A wheel damper on an indoor trolley hangs by its eye from a steel pin between two fixed plates. Something must keep the eye central.

- The plates' inner faces are 44 mm apart.
- The eye is 12 mm wide and 16 mm in outside diameter, and sits midway.
- The pin measures 7.95 mm and runs straight through.
- One piece goes on each side of the eye. Total side play should lie between 0.3 and 1 mm.
- The eye rocks up to 5.5 degrees each way over bumps. The pin carries the damper's force, so only light side loads arrive here.
- No lubrication in service, some floor dust.
- 1,200 pieces a year.

With 0.6 mm of total play, each piece is (44 - 12 - 0.6) / 2 = 15.7 mm long. I turn it from acetal bar, since acetal slides on a rocking steel eye without grease and doesn't rust. A plain ring parts off in one setting and needs no mould.

The 8.2 mm bore slips over the 7.95 mm pin by hand. The outside is 14 mm, a little less than the eye's 16 mm, which leaves a wall of 2.9 mm and a broad end face for the eye to rub on.

The part in FreeCAD (millimetres):

```python
"""Long spacer."""

import FreeCAD as App
import Part
from FreeCAD import Vector

FORK_GAP = 44
END_PLAY = 0.6
EYE_W = 12
SPACER_D, SPACER_BORE = 14, 8.2
LONG_SPACER = (FORK_GAP - EYE_W - END_PLAY) / 2
d = SPACER_D
bore = SPACER_BORE
length = LONG_SPACER

ring = Part.makeCylinder(d / 2, length)
ring = ring.cut(Part.makeCylinder(bore / 2, length + 2, Vector(0, 0, -1)))

result = ring
Part.show(result)
```
